This is the fixed half of a small hammer's split head: it pulls nails and is one jaw of the pliers. From the plier pivot, with x toward the striking face and y up the head, it sits on a 4.4 mm journal at the origin and a 3 mm rivet at (-9, 16), between plates 9 mm apart. The moving jaw's hub, 9 mm in radius, fills the front half of that thickness. Its gripping face meets this one at x = 0 up to y = 44, and its cutting edge passes x = 0 by 0.2 mm between y = 9.5 and 21. Opened 18°, its shoulder must stop 14 mm from the pivot, on a line at 179°. The claw takes nail shanks up to 4 mm and an 800 N pull, and may reach 50 mm from the pivot. Gripping puts 33 Nm on the jaw. It works outdoors; 60,000 a year.

Teeth, a curved claw and a tapering slot in one hard piece point to investment casting in 420 stainless, hardened to 50 HRC. The slot takes a slide in the wax die. It widens from 1.2 mm at its root to about 4.5 mm at the claw's tip, so a shank wedges somewhere along it.

The front half is milled away to a radius of 9.5 mm round the pivot, which leaves 0.5 mm round the other hub. The 0.5 mm fillet in the recess floor therefore stays clear of that hub's corner. The recess runs on up the jaw to make room for the other blade.

My cutting edge lies in the lap face and also passes the middle by 0.2 mm, so wire is sheared. It is ground at 65° after hardening. Above it come half of a toothed oval, about 13 mm high and 3.6 mm deep, for nuts and pipe, and seven fine serrations for flat work. The heel's edge lies on the 179° line and stops the open jaw.

CAD program (FreeCAD, mm):

```python
"""Claw jaw."""

from math import cos, radians, sin, tan

import FreeCAD as App
import Part
from FreeCAD import Vector

JAW_T = 9
HUB_R, LAP_R, LAP_GAP, LAP_FILLET = 9, 9.5, 0.02, 0.5  # half-lap joint, whose faces run on into the cutter
HEEL_R = 14
HEEL_ANGLE = 179
HEAD_TOP = 44
EDGE_R = 0.7
OVAL_Y, OVAL_A, OVAL_B = 27, 3.6, 6.7
OVAL_TEETH, OVAL_STEP, TOOTH_H = 9, 17, 0.6
SERRATIONS, SERRATION_PITCH, SERRATION_H = 7, 1.3, 0.35
CUTTER_FROM, CUTTER_TO, CUTTER_ANGLE, RELIEF_X, RELIEF_TO, RELIEF_W = 8.8, 21.5, 65, -2.3, 23, 10
BYPASS, BLADE_LIP = 0.2, 0.6  # each edge passes the middle, so that wire is sheared before the flats meet
CLAW_BACK = [(-6, HEAD_TOP), (-19, 42.3), (-28, 38.4), (-37, 30.5), (-42, 21.5), (-43.6, 15)]
CLAW_THROAT = [(-41.8, 14.5), (-39.5, 18), (-34.5, 23), (-28, 26.8), (-21.5, 28), (-16.5, 26.3), (-HEEL_R, 20)]
SLOT_ROOT, SLOT_ANGLE, SLOT_L, SLOT_W = (-29, 33), 230, 24, (1.2, 4.6)
RIVET_AT = (-9, 16)
PIVOT_D = 4.5
RIVET_D = 3
CUTTER_W = JAW_T / 2 / tan(radians(CUTTER_ANGLE))
Z = Vector(0, 0, 1)


def polar(r, angle):
    return (r * cos(radians(angle)), r * sin(radians(angle)))


def prism(points, direction):
    return Part.Face(Part.makePolygon([*points, points[0]])).extrude(direction)


def line(start, end):
    return Part.LineSegment(Vector(*start), Vector(*end)).toShape()


def spline(points, start_tangent, end_tangent):
    curve = Part.BSplineCurve()
    curve.interpolate(
        Points=[Vector(*p) for p in points],
        InitialTangent=Vector(*start_tangent),
        FinalTangent=Vector(*end_tangent),
    )
    return curve.toShape()


def cutter_bevel():
    """The wedge that is ground off the claw jaw's blade; the edge lies in the face of the lap."""
    section = [(BYPASS - 2 * CUTTER_W, -JAW_T), (HUB_R, -JAW_T), (HUB_R, JAW_T), (BYPASS + 2 * CUTTER_W, JAW_T)]
    return prism([Vector(x, CUTTER_FROM, z) for x, z in section], Vector(0, CUTTER_TO - CUTTER_FROM, 0))


def lap():
    """The claw jaw's recesses for the other jaw's hub and blade."""
    floor = -LAP_GAP / 2

    def round_floor(recess):
        return recess.makeFillet(LAP_FILLET, [e for e in recess.Edges if e.CenterOfMass.z < floor + 0.01])

    hub = Part.makeCylinder(LAP_R, JAW_T, Vector(0, 0, floor))

    r = RELIEF_W / 2
    left, middle, right = RELIEF_X, RELIEF_X + r, RELIEF_X + RELIEF_W
    top_arc = Part.Arc(
        Vector(right, RELIEF_TO, floor), Vector(middle, RELIEF_TO + r, floor), Vector(left, RELIEF_TO, floor)
    )
    bottom_arc = Part.Arc(Vector(left, 0, floor), Vector(middle, -r, floor), Vector(right, 0, floor))
    outline = Part.Wire([
        line((right, 0, floor), (right, RELIEF_TO, floor)),
        top_arc.toShape(),
        line((left, RELIEF_TO, floor), (left, 0, floor)),
        bottom_arc.toShape(),
    ])
    blade = Part.Face(outline).extrude(Z * JAW_T)
    return round_floor(hub).fuse(round_floor(blade)).removeSplitter()


def blade_lip():
    """The metal past the middle from which a cutting edge is ground."""
    return Part.makeBox(2 * BLADE_LIP, CUTTER_TO, JAW_T, Vector(-BLADE_LIP, 0, -JAW_T / 2))


def mouth():
    """What is taken from the claw jaw's gripping face: toothed hollow and serrations."""
    teeth = []
    for i in range(2 * OVAL_TEETH + 1):
        c, s = polar(1, i * OVAL_STEP / 2)
        h = TOOTH_H * (i % 2)
        teeth.append((-(OVAL_A - h) * s, OVAL_Y + (OVAL_B - h) * c))
    outlines = [[*teeth, (1, teeth[-1][1]), (1, teeth[0][1])]]
    for i in range(SERRATIONS):
        y = HEAD_TOP - SERRATION_PITCH * (i + 1)
        outlines.append([(SERRATION_H, y), (0, y + SERRATION_H), (-SERRATION_H, y), (0, y - SERRATION_H)])
    return Part.makeCompound([
        prism([Vector(x, y, -JAW_T) for x, y in outline], Z * 2 * JAW_T) for outline in outlines
    ])


def nail_slot():
    root, end = (w / 2 for w in SLOT_W)
    section = [(0, -root), (SLOT_L, -end), (SLOT_L, end), (0, root)]
    slot = prism([Vector(x, -JAW_T, z) for x, z in section], Vector(0, 2 * JAW_T, 0))
    slot.Placement = App.Placement(Vector(*SLOT_ROOT, 0), App.Rotation(Z, SLOT_ANGLE))
    return slot


heel = polar(HEEL_R, HEEL_ANGLE)
profile = Part.Face(Part.Wire([
    line((0, HEAD_TOP), CLAW_BACK[0]),
    spline(CLAW_BACK, (-1, 0), (-0.15, -1)),
    line(CLAW_BACK[-1], CLAW_THROAT[0]),
    spline(CLAW_THROAT, (0.4, 1), (0, -1)),
    line(CLAW_THROAT[-1], heel),
    line(heel, (0, 0)),
    line((0, 0), (0, HEAD_TOP)),
]))
upper = profile.extrude(Z * (JAW_T / 2))
lower = profile.extrude(Z * (-JAW_T / 2))
hub = Part.makeCylinder(HUB_R, JAW_T, Vector(0, 0, -JAW_T / 2))
jaw = upper.multiFuse([lower, hub, blade_lip()]).removeSplitter()

# the top, back and throat of the claw, on both flat sides
rounded = []
for edge in jaw.Edges:
    centre = edge.CenterOfMass
    on_flat = abs(abs(centre.z) - JAW_T / 2) < 1e-3
    if on_flat and (isinstance(edge.Curve, Part.BSplineCurve) or centre.y > HEAD_TOP - 1e-3):
        rounded.append(edge)
jaw = jaw.makeFillet(EDGE_R, rounded)

jaw = jaw.cut(mouth()).cut(nail_slot()).cut(cutter_bevel()).cut(lap())

pivot_hole = Part.makeCylinder(PIVOT_D / 2, 2 * JAW_T, Vector(0, 0, -JAW_T))
rivet_hole = Part.makeCylinder(RIVET_D / 2, 2 * JAW_T, Vector(*RIVET_AT, -JAW_T))
result = jaw.cut(pivot_hole).cut(rivet_hole).removeSplitter()
Part.show(result)
```
